This is the lower half of a litter machine's base; it carries a turning drum and passes the load to four legs. From the floor under the drum's middle (y back, z up), the upper half meets it at z 183, 426 wide, y −248 to 274, with 3.9 screws at (±156, ±48), (0, −180) and (±88, 222). Roller pins, 5 by 30, lie at (±115.5, ±98, 186.7) and take 150 N each. Legs of 47 leave at (±152, ±150, 131), splayed 14° outward at 52° to x, from screwed sockets. Pinch-flap pins of 4 lie at (±91.5, ±55.5, 143), with switches beside them. A chute, 173 by 179 outside, ends at z 138. Below, a waste bin slides on rails screwed at (±124, ±68) and stops at y 152. A 130 by 76 board sits at (0, 183, 146), an M8 power socket at (−88, 190). A bin-full sensor, 8 by 24, looks forward and 22° down from (0, 85, 146). A reed sensor for the bin is screwed down at (−62, −174, 145), and a buzzer sounds through the floor at (87, 176). Damp air; 50,000 a year.

So many seats at fixed places ask for one moulding. ABS keeps it stiff, and nearly everything rises from the floor, so the mould opens straight up and down. Walls are 2.5 mm.

Each roller pin drops into two notched cheeks, 1.9 mm thick at the top. At 150 N a cheek takes 75 N on 5 × 1.9 mm, about 8 MPa. Ribs along and across the floor tie the cheeks together and run on toward the legs. A round cup with a level floor surrounds each leg opening, and three screw bosses take each socket.

The seven base screws stand in deep wells that open below, so no head shows on the outside. A lip 2 mm high locates the upper half. A 5 mm collar round the chute's end keeps stray litter from the electrics.

At the rear a 6 mm tab stops the bin. At the front a notch, 14 mm deep and over 70 mm wide, gives fingers room above the bin's rim.

CAD program (build123d, mm):

```python
"""Base bottom."""

import functools
import math
from build123d import *

def sind(angle):
    return math.sin(math.radians(angle))


def cosd(angle):
    return math.cos(math.radians(angle))


def tand(angle):
    return math.tan(math.radians(angle))


def polar(radius, angle):
    """x and z about the drum's axis; angles run counter-clockwise, seen from the front."""
    return radius * cosd(angle), radius * sind(angle)


WALL = 2.5
RIB = 1.8
DRAFT, DEEP_DRAFT = 0.6, 1
PLAY = 0.2
FAR = 700
AXIS_Z = 404  # the drum's axis above the floor
SIDES = (1, -1)
CORNERS = ((1, -1), (-1, -1), (1, 1), (-1, 1))
BOSS = {2.2: 5, 2.9: 6.4, 3.9: 8.4}
PILOT = {2.2: 1.75, 2.9: 2.3, 3.9: 3.1}
CLEAR = {2.2: 2.5, 2.9: 3.2, 3.9: 4.3}
DRUM_R = 240
BELLY_R, SHOULDER_R = 1070, 138  # the two arcs of the drum's flank
BELLY_FROM, BELLY_TO = 2, 8  # the belly's slope at the joint and at the shoulder
TONGUE_H = 2
ROLLER_R, ROLLER_W, ROLLER_Y, ROLLER_ANGLE, PIN_D, PIN_L = 14, 14, 98, 28, 5, 30
LINE_Y = -12
LINE_W = 0.8
LINE_DEEP = 0.3
GUARD_Y = 59
SEAM_Z, DECK_Z, FLOOR_Z = 183, 241, 135
TOP_ROWS = ((SEAM_Z, 0, 213, 248, 274, 3, 2.45), (197.5, 4, 212.3, 246, 273, 3, 2.42), (214, 10, 210.7, 240, 271.5, 3.05, 2.38),
            (229, 19, 208.2, 227, 269.5, 3.05, 2.32), (DECK_Z, 28, 205.5, 203, 267, 3, 2.25), (253, 0, 200, 150, 261, 3, 2.2))
BOTTOM_ROWS = ((SEAM_Z, 0, 213, 248, 274, 3, 2.45), (173, 0, 212, 246.5, 272.5, 3, 2.48), (162, 0, 209, 243, 269, 3.05, 2.55),
               (151.5, 0, 203.5, 236, 262, 3.1, 2.6), (142.5, 0, 195, 225, 251, 3.1, 2.6), (FLOOR_Z, 0, 180, 209, 235, 3.1, 2.6))
SADDLE = 54  # the front sags this many degrees to each side, under the entry
CHUTE_X, CHUTE_Y, CHUTE_CORNER, COLLAR_H = 84, 87, 4, 5
SEAM_LINE = 0.5  # the groove between the halves
BASE_SCREWS = [(s * 156, t * 48, 202) for s, t in CORNERS] + [(0, -180, 181), (88, 222, 225), (-88, 222, 225)]  # x, y, where the halves meet
TOWER_D = 9
NOTCH_W, NOTCH_Y, NOTCH_Z, NOTCH_ROUND = 72, -196, 149, 4
LANE_X, CLIP_YS = 99, (-45, 45)  # the harness runs round the chute
JACK_AT, JACK_D = (-88, 190), 8  # 5.5 x 2.1 barrel socket, M8 x 1
SOUND_AT = (87, 176)
MAIN_AT = (0, 183, 146)
MAIN_HOLES = (59, 32)
LEVEL_Y, LEVEL_Z, LEVEL_TILT, LEVEL_D, LEVEL_L, LEVEL_RIBS = 85, 146, 22, 8, 24, (95, 103)
REED_PITCH = 14
REED_STAND = 7.5
BIN_REED, COVER_REED = (-62, -174), (187, GUARD_Y)
PINCH_X = 91.5
PINCH_Z = 143
PINCH_PIN = 4
PINCH_SEAT = 55.5
PINCH_NUB = 94
NUB_Y = 36
NUB_H = 20.5
SWITCH_PITCH = 9.5
SWITCH_HOLE = 2.35
SWITCH_Z = 158
SWITCH_FREE = 11.25
SWITCH_TIP = 6.5
LEG_TOP, LEG_SPLAY, LEG_HEADING = (152, 150, 131), 14, 52
LEG_D = 47
COLLAR_R, COLLAR_WALL, COLLAR_IN, COLLAR_ROUND = 29.6, 2.2, 1.1, 1.2
SOCKET_EAR = 33
SOCKET_EAR_T = 4
SOCKET_WAIST = 27
BIN_RIM_REAR = 152
RAIL_SCREW = (124, 68)
UPSIDE = Rot(180, 0, 0)
HEADINGS = [math.degrees(math.atan2(t * sind(LEG_HEADING), s * cosd(LEG_HEADING))) for s, t in CORNERS]
HIPS = [Pos(s * LEG_TOP[0], t * LEG_TOP[1], 0) * Rot(0, 0, heading) for (s, t), heading in zip(CORNERS, HEADINGS)]
SPLAY = Pos(0, 0, LEG_TOP[2]) * Rot(0, -LEG_SPLAY, 0)
SOCKET_EARS = [(0, SOCKET_EAR), (0, -SOCKET_EAR), (-SOCKET_EAR, 0)]
SOCKET_SCREWS = [(SPLAY * Pos(x, y, SOCKET_WAIST)).position - (0, 0, SOCKET_EAR_T / 2) for x, y in SOCKET_EARS]  # under the level ears
LEVEL = Pos(0, LEVEL_Y, LEVEL_Z) * Rot(LEVEL_TILT, 0, 0)
REEDS = [Pos(*BIN_REED, FLOOR_Z + WALL + REED_STAND), Pos(*COVER_REED, DECK_Z - WALL - REED_STAND) * Rot(0, 0, -90) * UPSIDE]
HALVES = [Rot(0, 0, turn) for turn in (0, 180)]
PINCH_SEATS = [half * Pos(PINCH_X, t * PINCH_SEAT, PINCH_Z) for half in HALVES for t in SIDES]
SWITCHES = [half * Pos(PINCH_NUB - NUB_H * tand(DRAFT) + SWITCH_FREE, NUB_Y - SWITCH_TIP, SWITCH_Z) * Rot(0, 0, 90) for half in HALVES]


def stud(d, h, draft=DRAFT):
    """A drafted round, d across at z = 0, that narrows toward h (downward if h is negative)."""
    return Solid.make_cone(d / 2, d / 2 - abs(h) * tand(draft), abs(h), Plane.XY if h > 0 else Plane((0, 0, 0), z_dir=(0, 0, -1)))


def boss(screw, h):
    """A screw boss with its mouth at z = 0 and its root h below."""
    return stud(BOSS[screw], -h, -DRAFT) - stud(PILOT[screw], -h, DRAFT * min(1, 18 / h))


def slab(w, l, h, corner=0, draft=DRAFT):
    """A drafted block, w by l at z = 0, that narrows toward h."""
    if not corner:
        return prism(oblong((w, l)), h, draft)
    lean = abs(h) * tand(draft)
    with BuildPart() as block:
        for z, less in ((0, 0), (h, lean)):
            with BuildSketch(Plane.XY.offset(z)):
                RectangleRounded(w - 2 * less, l - 2 * less, corner - less)
        loft(ruled=True)
    return block.part


def oblong(size):
    return [(s * size[0] / 2, t * size[1] / 2) for s, t in ((-1, -1), (1, -1), (1, 1), (-1, 1))]


def prism(points, h, draft=DRAFT):
    """A drafted prism on a counter-clockwise polygon at z = 0, that narrows toward h."""
    corners, lean, far = [Vector(*p) for p in points], abs(h) * tand(draft), []
    for before, here, after in zip(corners[-1:] + corners, corners, corners[1:] + corners[:1]):
        a, b = (Vector(0, 0, 1).cross(way).normalized() for way in (here - before, after - here))
        far.append(here + (a + b) * (lean / (1 + a.dot(b))) + Vector(0, 0, h))
    return Solid.make_loft([Wire.make_polygon(corners), Wire.make_polygon(far)], ruled=True)


def span(x=(-FAR, FAR), y=(-FAR, FAR), z=(-FAR, FAR)):
    """A box between limits."""
    x, y, z = sorted(x), sorted(y), sorted(z)
    return Solid.make_box(x[1] - x[0], y[1] - y[0], z[1] - z[0], Plane((x[0], y[0], z[0])))


def plan(z, sag, half, front, rear, n_front, n_rear, count=36):
    """Points of a cushion's outline: a superellipse whose front sags."""
    points = []
    for k in range(count):
        t = 360 * k / count
        n, length = (n_front, front) if cosd(t) > 0 else (n_rear, rear)
        reach = (abs(sind(t)) ** n + abs(cosd(t)) ** n) ** (-1 / n)
        dip = sag * (1 + cosd(180 * min(min(t, 360 - t) / SADDLE, 1))) / 2
        points.append(Vector(half * reach * sind(t), -length * reach * cosd(t), z - dip))
    return points


def hoop(points):
    return Wire([Edge.make_spline(points, periodic=True, parameters=list(range(len(points) + 1)))])


def inset(points, by):
    """A level outline, moved inward."""
    return [p + Vector(0, 0, 1).cross(b - a).normalized() * by for a, p, b in zip(points[-1:] + points, points, points[1:] + points[:1])]


@functools.cache
def cushion(rows, wall=0):
    """Half of the base from its seam on, or with wall the room inside it."""
    rings = [plan(*row) for row in rows]
    way = 1 if rows[-1][0] > rows[0][0] else -1
    if wall:
        inner = [[p - Vector(0, 0, way * (TONGUE_H + 0.5)) for p in inset(rings[0], wall - 0.1)]]
        for below, ring, above in zip(rings, rings[1:], rings[2:]):
            normals = [(b - a).cross(up - down).normalized() * way for a, b, down, up in zip(ring[-1:] + ring, ring[1:] + ring[:1], below, above)]
            inner.append([p - normal * wall for p, normal in zip(ring, normals)])
        rings = inner + [[p - Vector(0, 0, way * wall) for p in inset(rings[-1], wall / 5)]]
    return Solid.make_loft([hoop(ring) for ring in rings])


def seam_prism(by, z0, z1):
    """The base's outline at its seam, moved inward, between two heights."""
    return Solid.extrude(Face(hoop(inset(plan(z0, *TOP_ROWS[0][1:]), by))), (0, 0, z1 - z0))


KNEE_Y = BELLY_R * (sind(BELLY_TO) - sind(BELLY_FROM))
KNEE_R = DRUM_R - BELLY_R * (cosd(BELLY_FROM) - cosd(BELLY_TO))


def drum_r(y, off=0):
    """Radius of the drum's flank at y, or of a face that stands off it."""
    if abs(y) <= KNEE_Y + off * sind(BELLY_TO):
        return DRUM_R - BELLY_R * cosd(BELLY_FROM) + math.sqrt((BELLY_R + off) ** 2 - (abs(y) + BELLY_R * sind(BELLY_FROM)) ** 2)
    return KNEE_R - SHOULDER_R * cosd(BELLY_TO) + math.sqrt((SHOULDER_R + off) ** 2 - (abs(y) - KNEE_Y + SHOULDER_R * sind(BELLY_TO)) ** 2)


TRACK_R = drum_r(ROLLER_Y)
ROLLER_X, ROLLER_Z = polar(TRACK_R + ROLLER_R, ROLLER_ANGLE - 90)
ROLLERS = [(s * ROLLER_X, t * ROLLER_Y, AXIS_Z + ROLLER_Z) for s, t in CORNERS]
CRADLE_Y = ROLLER_W / 2 + 0.6 + WALL / 2  # from a roller's middle to the middle of a cradle's cheek


def chute(off=0, lean=1):
    """The waste chute, or a body that stands off it; it widens upward, or with lean -1 downward."""
    return Pos(0, 0, FLOOR_Z + WALL + 0.5) * slab(2 * (CHUTE_X + off), 2 * (CHUTE_Y + off), 60, CHUTE_CORNER + off, -lean * DRAFT)


def side_lines(rows):
    """The shell's fine line runs on down both flanks of the base."""
    return [span((s * 190, s * FAR), (LINE_Y - LINE_W / 2, LINE_Y + LINE_W / 2)) - cushion(rows, LINE_DEEP) for s in SIDES]


def sensor_posts(pitch, y, screw, hole, h):
    """A screw boss and a post with a peg, under a sensor that lies on z = 0."""
    with BuildPart() as posts:
        with Locations((-pitch / 2, y)):
            add(stud(BOSS[screw], -h, -DRAFT))
            add(stud(PILOT[screw], -min(h, 4 * screw)), mode=Mode.SUBTRACT)
        with Locations((pitch / 2, y)):
            add(stud(hole + 1, -h, -DRAFT))
            add(stud(hole - PLAY, 2.8))
    return posts.part


def reed_posts(h):
    return sensor_posts(REED_PITCH, 0, 2.9, CLEAR[2.9], h)


def finger_notch(off=0):
    with BuildPart() as notch:
        with Locations((0, NOTCH_Y - 40, FLOOR_Z - 5)):
            add(slab(NOTCH_W + 8 + 2 * off, 80 + 2 * off, NOTCH_Z - FLOOR_Z + 5 + off, 12 + off, 14))
        fillet(notch.faces().sort_by(Axis.Z)[-1].edges(), NOTCH_ROUND + off)
    return notch.part


def tower_bores():
    """The wells that the base's screws stand in."""
    return [Pos(x, y, z - WALL) * stud(TOWER_D, -110, -DEEP_DRAFT) for x, y, z in BASE_SCREWS]


def leg_collars(off=0):
    collar = stud(2 * (COLLAR_R - off), SEAM_Z - 12 - LEG_TOP[2] + off, -1)
    if not off:
        collar = collar.fillet(COLLAR_ROUND, collar.faces().sort_by(Axis.Z)[0].edges())
    return [hip * Pos(-COLLAR_IN, 0, LEG_TOP[2] + off) * collar for hip in HIPS]


def cradle(z):
    """Two cheeks with a notch for a roller's pin, on a rib; the pin's middle is the origin."""
    with BuildPart() as cheeks:
        with Locations(*[(0, s * CRADLE_Y, 1) for s in SIDES]):
            add(slab(11, WALL - 0.6, FLOOR_Z - z, 0, -DRAFT))
        with Locations((0, 0, -ROLLER_R - 2)):
            add(slab(RIB, 2 * CRADLE_Y + 16, FLOOR_Z + ROLLER_R + 3 - z, 0, -DRAFT))
        Cylinder(PIN_D / 2 + 0.05, PIN_L, rotation=(90, 0, 0), mode=Mode.SUBTRACT)
        add(slab(PIN_D + 0.1, PIN_L, 3, 0, -8), mode=Mode.SUBTRACT)
    return cheeks.part


def pinch_seat():
    """A notched cheek for a pinch bar's pin, whose middle is the origin."""
    with BuildPart() as cheek:
        with Locations((0, 0, 1.5)):
            add(slab(PINCH_PIN + 4, 2.6, FLOOR_Z - PINCH_Z - 0.5, 0, -DRAFT))
        Cylinder(PINCH_PIN / 2 + 0.15, 6, rotation=(90, 0, 0), mode=Mode.SUBTRACT)
        add(slab(PINCH_PIN + 0.3, 6, 3, 0, -8), mode=Mode.SUBTRACT)
    return cheek.part


def level_cradle():
    """Two notched ribs that aim the bin-full sensor."""
    with BuildPart() as ribs:
        for y in LEVEL_RIBS:
            top = LEVEL_Z + (y - LEVEL_Y) * tand(LEVEL_TILT) + 1.5
            with Locations((0, y, top)):
                add(slab(LEVEL_D + 5, RIB - 0.2, FLOOR_Z + 1 - top, 0, -DRAFT))
        with Locations(LEVEL):
            Cylinder(LEVEL_D / 2 + 0.03, 4 * LEVEL_L, rotation=(90, 0, 0), mode=Mode.SUBTRACT)
            add(slab(LEVEL_D + 0.06, 4 * LEVEL_L, 4, 0, -8), mode=Mode.SUBTRACT)
    return ribs.part


floor = FLOOR_Z + WALL
with BuildPart() as inside:
    add(finger_notch(WALL))
    with Locations((0, 0, floor + COLLAR_H)):  # collar round the chute
        add(slab(2 * (CHUTE_X + WALL + RIB + 0.5), 2 * (CHUTE_Y + WALL + RIB + 0.5), -COLLAR_H - 2, CHUTE_CORNER + 5, -DRAFT))
        add(slab(2 * (CHUTE_X + WALL + 0.5), 2 * (CHUTE_Y + WALL + 0.5), -COLLAR_H - 2, CHUTE_CORNER + 3), mode=Mode.SUBTRACT)
    with Locations(*PINCH_SEATS):
        add(pinch_seat())
    with Locations(*ROLLERS):
        add(cradle(ROLLERS[0][2]))
    with Locations(*[(s * ROLLER_X, 0, floor + 9) for s in SIDES]):  # floor ribs from leg to leg
        add(slab(RIB - 0.3, 2 * LEG_TOP[1] + 20, -11, 0, -DRAFT))
    with Locations(*[(s * (ROLLER_X + 52), t * (ROLLER_Y - CRADLE_Y), floor + 14) for s, t in CORNERS]):
        add(slab(104, RIB - 0.3, -16, 0, -DRAFT))
    with Locations(*[(s * (LANE_X + 4), y, floor + 14) for s in SIDES for y in CLIP_YS]):  # fins that keep the harness by the chute
        add(slab(RIB, 10, -16, 0, -DRAFT))
    with Locations(*BASE_SCREWS):
        add(stud(TOWER_D + 2 * COLLAR_WALL, -100, -DEEP_DRAFT))
    with Locations(*[hip * Pos(*at) for hip in HIPS for at in SOCKET_SCREWS]):
        add(boss(3.9, 22))
    with Locations(*[(MAIN_AT[0] + s * MAIN_HOLES[0], MAIN_AT[1] + t * MAIN_HOLES[1], MAIN_AT[2]) for s, t in CORNERS]):
        add(boss(2.9, 11))
    with Locations(*[(MAIN_AT[0], MAIN_AT[1] + t * MAIN_HOLES[1], MAIN_AT[2]) for t in SIDES]):
        add(stud(3.6, -11, -DRAFT))
    with Locations(*[(s * RAIL_SCREW[0], t * RAIL_SCREW[1], floor + 6) for s, t in CORNERS]):
        add(stud(BOSS[2.9], -8, -DRAFT))
    with Locations(REEDS[0]):
        add(reed_posts(REED_STAND + WALL))
    add(level_cradle())
    with Locations(*SWITCHES):
        add(sensor_posts(SWITCH_PITCH, 0, 2.2, SWITCH_HOLE, SWITCH_Z - FLOOR_Z))
with BuildPart() as room:
    add(cushion(BOTTOM_ROWS, WALL))
    add(leg_collars(COLLAR_WALL))
    add(inside.part, mode=Mode.SUBTRACT)
with BuildPart() as bottom:
    add(cushion(BOTTOM_ROWS))
    add(seam_prism(WALL / 2 + 0.05, SEAM_Z, SEAM_Z + TONGUE_H))  # lip
    add(leg_collars())
    add(room.part, mode=Mode.SUBTRACT)
    add(inside.part & span(z=(SEAM_Z + TONGUE_H, DECK_Z)))
    with Locations((0, BIN_RIM_REAR + WALL / 2, FLOOR_Z)):  # the bin's rear stop
        add(slab(90, WALL, -6))
    add([finger_notch(), Pos(0, 0, -4) * chute(0.7) & span(z=(0, floor + 1)), *tower_bores()], mode=Mode.SUBTRACT)
    screw_holes = [Pos(*at) * stud(CLEAR[3.9], -WALL, -DRAFT) for at in BASE_SCREWS]
    leg_holes = [hip * Pos(-0.3, 0, LEG_TOP[2]) * stud(LEG_D + 3.2, COLLAR_WALL, -1) for hip in HIPS]
    rail_pilots = [Pos(s * RAIL_SCREW[0], t * RAIL_SCREW[1], FLOOR_Z) * stud(PILOT[2.9], 9) for s, t in CORNERS]
    add([*screw_holes, *leg_holes, *rail_pilots, Pos(*JACK_AT, FLOOR_Z) * stud(JACK_D + PLAY, WALL, -DRAFT)], mode=Mode.SUBTRACT)
    with Locations((*SOUND_AT, FLOOR_Z)):  # slots for the buzzer
        with GridLocations(5, 23, 7, 2):
            add(slab(2.6, 20, WALL, 1, -DRAFT), mode=Mode.SUBTRACT)
    add(side_lines(BOTTOM_ROWS), mode=Mode.SUBTRACT)
    add(span(z=(SEAM_Z - SEAM_LINE, SEAM_Z + 1)) - seam_prism(SEAM_LINE, SEAM_Z - 1, SEAM_Z + 2), mode=Mode.SUBTRACT)

result = bottom.part
```
